20,000 a year are needed of the part that turns a screw's rotation into an actuator's stroke. Datum: its rear end, on the screw's axis, forward positive; mm.

- Screw: polished steel, Tr10x2, 210 rpm, greased for life. Thrust 1,000 N both ways, 3 kN in a jam; torque 0.9 N m.
- At the rear stop a 12 mm collar on the screw reaches 1.5 into this part, and unthreaded shaft reaches to 4.5.
- Guide tube: inside radius 13.2, with flanks that close in by 7 degrees toward +x; rails begin at x 15.8. It must stop the part from turning.
- Rod: 20 across, M17x1 inside, 17 deep, its end at 15. It is crimped on.
- Two switches, 5.3 wide, have their faces at x 11.95 and plungers that stand out 1.6. With the part at the start of its 50 mm stroke, 2 ahead of the rear stop, they are at 8.9 and 63.1. Each must be pressed 0.65 at its end of the 50 mm stroke.
- Length at most 32.

It slides on steel and aluminium with one greasing for life, so it is acetal. Moulding gives the D-shaped body and cam. Both threads are then turned in one holding, so that rod and screw share an axis.

The screw thread is 25 long with lead-ins, about 11 full turns. The pressure is 1,000 / (11 × π × 9 × 1) = 3.2 MPa. A recess 12.6 across and 5 deep swallows the screw's collar.

The body, 8 long, follows the tube with 0.2 clearance, and its flanks take the torque. A notch 6.9 wide passes the switches. In it stands a cam with 25 degree ramps and a crest at x 11.55, which presses a plunger by 1.2 and clears the switch by 0.4.

The front spigot carries M17x1. At its shoulder is a round relief, 15.6 across, into which the rod is crimped. Even if all 3 kN crossed that neck, it would see 29 MPa.

The model, in FreeCAD:

```python
"""Drive nut."""

import FreeCAD as App
import Part
from FreeCAD import Vector
from math import cos, radians, sin, tan

OVERRUN = 2
PLASTIC_DRAFT = 0.7
TUBE_R, TUBE_FLANK = 14.5, 7
TUBE_WALL = 1.3
RAIL_X = 15.8
BOSS_Z = 16
SCREW_D = 10
LEAD = 2
NUT_BORE = 8
NUT_ROOT = 10.5
FLANK_PLAY = 0.2
SCREW_COLLAR_Z = BOSS_Z + 1.5
RELIEF_W = 3
NUT_Z = BOSS_Z + OVERRUN
NUT_HUB_D, NUT_HUB_L, NUT_BODY_L, NUT_FLANGE, NUT_L = 16.4, 7, 8, 2.5, 30
RUN_OUT_D, RUN_OUT_L = 12.6, 5
CAM_ANGLE, CAM_RISE, CAM_W, CAM_ROOT_X = 25, 1.5, 2.4, 8.8
CAM_RAMP = CAM_RISE / tan(radians(CAM_ANGLE))
THREAD_Z = SCREW_COLLAR_Z + RELIEF_W
ROD_D = 20
ROD_THREAD = 17
NECK_D, NECK_L = 15.6, 2  # thread relief; the nut's is round, and the rod's end is crimped into it
BOARD_X = 18.45
SWITCH_H = 6.5
SWITCH_W = 5.3
PLUNGER_OUT = 1.6
PLUNGER_PUSH = 1.2
CAM_X = BOARD_X - SWITCH_H - PLUNGER_OUT + PLUNGER_PUSH


def polygon(*points):
    return Part.makePolygon([*points, points[0]])


def rounded_path(start, corners, end):
    """Edges from start to end by way of (corner, radius) pairs."""
    points = [start] + [corner for corner, _ in corners] + [end]
    edges, here = [], start
    for before, (corner, radius), after in zip(points, corners, points[2:]):
        back, ahead = (before - corner).normalize(), (after - corner).normalize()
        half = back.getAngle(ahead) / 2
        first = corner + back * (radius / tan(half))
        last = corner + ahead * (radius / tan(half))
        middle = corner + (back + ahead).normalize() * (radius / sin(half) - radius)
        edges += [Part.LineSegment(here, first).toShape(), Part.Arc(first, middle, last).toShape()]
        here = last
    return edges + [Part.LineSegment(here, end).toShape()]


def disc_prism(d, start, end, draft=0):
    """Extrudes a disc from one z to another; it narrows by the draft."""
    length = abs(end - start)
    base = Vector(0, 0, min(start, end))
    if not draft:
        return Part.makeCylinder(d / 2, length, base)
    lower, upper = d / 2, d / 2 - length * tan(radians(draft))
    if end < start:
        lower, upper = upper, lower
    return Part.makeCone(lower, upper, length, base)


def turned(*profile):
    """Revolves (diameter, z) points about z."""
    section = Part.Face(polygon(*[Vector(d / 2, 0, z) for d, z in profile]))
    return section.revolve(Vector(0, 0, 0), Vector(0, 0, 1), 360)


def thread_turns(inner, outer, width, start, count):
    """Turns of a right-hand 30 degree thread form; its width is taken at the pitch diameter, and grows outward if positive."""
    half = lambda d: abs(width + (d - SCREW_D + LEAD / 2) * tan(radians(15))) / 2
    profile = polygon(
        Vector(inner / 2, 0, -half(inner)),
        Vector(outer / 2, 0, -half(outer)),
        Vector(outer / 2, 0, half(outer)),
        Vector(inner / 2, 0, half(inner)),
    )
    helix = Part.Wire(Part.makeHelix(LEAD, LEAD, inner / 2).Edges)
    turn = helix.makePipeShell([profile], True, True)
    turns = [turn.translated(Vector(0, 0, start + k * LEAD)) for k in range(count)]
    return turns[0].multiFuse(turns[1:])


def nut_outline(z, inset=0, corner=0.6):
    """Keyed by the tube's flanks; the notch passes the switches."""
    r = TUBE_R - TUBE_WALL - 0.2 - inset
    flank = radians(TUBE_FLANK)
    side = RAIL_X - 0.4 - inset
    side_y = r / cos(flank) - side * tan(flank)
    notch_x, notch_y = CAM_ROOT_X - inset, (SWITCH_W + 1.6) / 2 + inset
    top = Vector(r * sin(flank), r * cos(flank), z)
    bottom = Vector(top.x, -top.y, z)
    edges = rounded_path(
        top,
        [
            (Vector(side, side_y, z), corner),
            (Vector(side, notch_y, z), corner),
            (Vector(notch_x, notch_y, z), 0.5 + inset),
            (Vector(notch_x, -notch_y, z), 0.5 + inset),
            (Vector(side, -notch_y, z), corner),
            (Vector(side, -side_y, z), corner),
        ],
        bottom,
    )
    edges.append(Part.Arc(bottom, Vector(-r, 0, z), top).toShape())
    return Part.Wire(edges)


def nut_stem():
    """The threaded end, with its round thread relief."""
    stem = disc_prism(ROD_THREAD + 0.5, front, NUT_L, 0.5)
    stem = stem.cut(turned((ROD_D, front + NECK_L / 2), (ROD_THREAD, front + NECK_L / 2), (ROD_THREAD, NUT_L - 0.7), (NECK_D, NUT_L), (ROD_D, NUT_L)))
    return stem.cut(Part.makeTorus(NECK_D / 2 + NECK_L / 2, NECK_L / 2, Vector(0, 0, front + NECK_L / 2)))


def nut_cam():
    foot = CAM_X - CAM_RISE
    profile = [(CAM_ROOT_X, NUT_HUB_L), (foot, NUT_HUB_L), (CAM_X, NUT_HUB_L + CAM_RAMP), (CAM_X, front - CAM_RAMP), (foot, front), (CAM_ROOT_X, front)]
    section = Part.Face(polygon(*[Vector(x, -CAM_W / 2, z) for x, z in profile]))
    return section.extrude(Vector(0, CAM_W, 0))


front = NUT_HUB_L + NUT_BODY_L

nut = Part.Face(nut_outline(NUT_HUB_L)).extrude(Vector(0, 0, NUT_BODY_L))
narrowing = (NUT_BODY_L - NUT_FLANGE) * tan(radians(0.5))
pocket = Part.makeLoft([nut_outline(NUT_HUB_L, 1.8), nut_outline(front - NUT_FLANGE, 1.8 + narrowing, 0.6 - narrowing)], True, True)
nut = nut.cut(pocket)
nut = nut.fuse(disc_prism(NUT_HUB_D, front - NUT_FLANGE, 0, 0.5))
nut = nut.fuse(nut_stem())
nut = nut.fuse(nut_cam()).removeSplitter()

nut = nut.cut(disc_prism(RUN_OUT_D, 0, RUN_OUT_L, PLASTIC_DRAFT))
for z, way in ((RUN_OUT_L, 1), (NUT_L, -1)):
    nut = nut.cut(disc_prism(NUT_ROOT + 0.5, z, z + way * LEAD, 45))
nut = nut.cut(disc_prism(NUT_BORE, 0, NUT_L)).removeSplitter()
nut = nut.cut(thread_turns(NUT_BORE - 0.4, NUT_ROOT, -LEAD / 2 - FLANK_PLAY, THREAD_Z - NUT_Z, NUT_L // LEAD + 1))

result = nut
Part.show(result)
```
